- Screwed cover of a steam trap's chamber. It holds the setting stem and its packing.
- Datum: flange underside, z up.
- Body: M36 × 1.5 thread, 15 mm deep; gasket 41 × 36.3 × 1.5, to be pressed to about 90 MPa; body 50 mm across at the joint. Tightened to 150 N m with a 36 mm spanner.
- Stem bush, fitted from below with a socket: M16 × 1, 18 mm hexagon head 4 mm high. It spans z −10.5 to 2.
- Stem: 7.9 mm, with a collar 14 mm across and 3 mm thick. The collar needs 6 mm of travel above the bush, then a firm stop that takes 3.7 kN.
- Packing: a washer 1 mm thick under three rings, 8 × 13 mm, 7.5 mm high when squeezed; a 12.8 mm gland follows them down.
- Packing nut: M20 × 1.
- 1.0 MPa, 184 °C, tested at 1.5 MPa; outdoors. 5,000 a year.

A flange, a hexagon and a neck of very different widths would waste much bar, so the bonnet is sand cast in grey iron, turned and painted. The hexagon stays as cast: 35.7 mm across flats with 1° of draft, which a 36 mm spanner still grips.

At 150 N m the thread pulls with about 150 / (0.16 × 0.036) = 26 kN, or 91 MPa on the gasket. The spigot's thread and the bush's thread are cut in one chucking. The stuffing box is then bored with the part held by that spigot, so the stem runs true.

A 26 mm recess lets a socket reach the bush and lets its head lie flush. The collar's stop is at z 11, which gives the 6 mm of travel. Above it, 5 mm of iron separates the stop from the 13 mm stuffing box. The neck's wall falls to 2.75 mm at its thread relief, the bonnet's thinnest pressure wall.

The model, in OpenSCAD:

```openscad
// Bonnet.

$fn = 96;
eps = 0.01;

NECK_M = 20;
NECK_PITCH = 1;
BONNET_M = 36;
BONNET_PITCH = 1.5;
BUSH_M = 16;
BUSH_PITCH = 1;
EDGE = 0.5;  // chamfer on machined rims
CROWN_ANGLE = 15;  // slope of the hexagon's corners
FLANGE_D = 50;
FLANGE_T = 5;
FLANGE_EDGE = 0.7;
BONNET_AF = 35.7;  // as cast for a 36 spanner: ISO 4759-1 allows 35 to 36
HEX_TOP = 14;
HEX_DRAFT = 1;
HEX_ROUND = 1.2;
COLLAR_D = 20.4;
COLLAR_TOP = 17.5;
NECK_TOP = 26.5;
NECK_RELIEF = 1.1;
SPIGOT_L = 10.5;
RECESS_D = 26;
BUSH_THREAD_L = 10.5;
BACKSEAT_Z = 11;
STEM_HOLE = 9;
BOX_D = 13;  // stuffing box
BOX_Z = 16;
BUSH_HEAD = 4;

// A solid of revolution about z from [diameter, z] points, closed to the axis at both ends.
module turned(outline) {
    rotate_extrude()
        polygon([
            [0, outline[0][1]],
            for (p = outline) [p[0] / 2, p[1]],
            [0, outline[len(outline) - 1][1]]
        ]);
}

// The chamfer of a hexagon: its diameter at the face, one just past the corners, and the drop between them.
function hex_chamfer(flats, angle = 30) =
    let (face = flats - 0.4, corner = flats / cos(30) + 0.4)
    [face, corner, (corner - face) / 2 * tan(angle)];

// Diameter of a thread's relief and of its start chamfer.
function root(major, pitch) = major - 1.5 * pitch;

// Outline of an outside thread: relief groove at the shoulder, chamfer at the end.
function shank(major, pitch, shoulder, end, relief) =
    let (
        way = end > shoulder ? 1 : -1,
        low = root(major, pitch),
        start = shoulder + way * relief
    )
    [
        [low, shoulder],
        [low, start],
        [major, start],
        [major, end - way * (major - low) / 2],
        [low, end]
    ];

// A thread below a gasket face at z = 0.
module spigot(major, pitch, length) {
    low = root(major, pitch);
    turned([[major, eps], [major, (major - low) / 2 - length], [low, -length]]);
}

// A thin slice of the hexagon with its top at z, its corners rounded to r.
module hex_slice(r, z) {
    radius = (BONNET_AF / 2 - HEX_ROUND) / cos(30);
    translate([0, 0, z - eps])
        linear_extrude(eps)
            offset(r = r)
                circle(r = radius, $fn = 6);
}

// Flange and hexagon, with 1 mm of stock on top of the hexagon.
module bonnet_crown() {
    steps = 16;
    stock_top = HEX_TOP + 1;
    // centre of the foot fillet, tangent to the flange and the drafted wall
    foot_x = HEX_ROUND + HEX_ROUND * (1 - sin(HEX_DRAFT)) / cos(HEX_DRAFT);
    foot_z = FLANGE_T + HEX_ROUND;
    // corner radius and height, from the flange up
    wall = [
        for (i = [0 : steps])
            let (a = 270 - (90 - HEX_DRAFT) * i / steps)
            [foot_x + HEX_ROUND * cos(a), foot_z + HEX_ROUND * sin(a)],
        [HEX_ROUND - (stock_top - FLANGE_T) * tan(HEX_DRAFT), stock_top]
    ];

    cylinder(d = FLANGE_D, h = FLANGE_T);
    for (i = [0 : len(wall) - 2])
        hull() {
            hex_slice(wall[i][0], wall[i][1]);
            hex_slice(wall[i + 1][0], wall[i + 1][1]);
        }
}

chamfer = hex_chamfer(BONNET_AF - 1, CROWN_ANGLE);
face = chamfer[0];
corner = chamfer[1];
drop = chamfer[2];
recess_floor = BUSH_HEAD - SPIGOT_L;
drill = BUSH_M - BUSH_PITCH;

module crown_outline() {
    turned([
        [FLANGE_D + 1, -eps],
        [FLANGE_D + 1, FLANGE_T - FLANGE_EDGE - 0.5],
        [FLANGE_D - 2 * FLANGE_EDGE, FLANGE_T],
        [corner, HEX_TOP - drop],
        [face, HEX_TOP]
    ]);
}

module neck() {
    turned(concat(
        [
            [COLLAR_D, HEX_TOP - eps],
            [COLLAR_D, COLLAR_TOP - EDGE],
            [NECK_M, COLLAR_TOP]
        ],
        shank(NECK_M, NECK_PITCH, COLLAR_TOP, NECK_TOP, NECK_RELIEF)
    ));
}

// recess and thread for the bush, room for the stem's collar, stuffing box
module bore() {
    turned([
        [RECESS_D, -SPIGOT_L - eps],
        [RECESS_D, recess_floor],
        [BUSH_M, recess_floor],
        [BUSH_M, recess_floor + BUSH_THREAD_L],
        [drill, recess_floor + BUSH_THREAD_L],
        [drill, BACKSEAT_Z],
        [STEM_HOLE, BACKSEAT_Z],
        [STEM_HOLE, BOX_Z],
        [BOX_D, BOX_Z],
        [BOX_D, NECK_TOP - EDGE],
        [BOX_D + EDGE, NECK_TOP],
        [BOX_D + EDGE, NECK_TOP + eps]
    ]);
}

difference() {
    union() {
        intersection() {
            bonnet_crown();
            crown_outline();
        }
        neck();
        spigot(BONNET_M, BONNET_PITCH, SPIGOT_L);
    }
    bore();
}
```
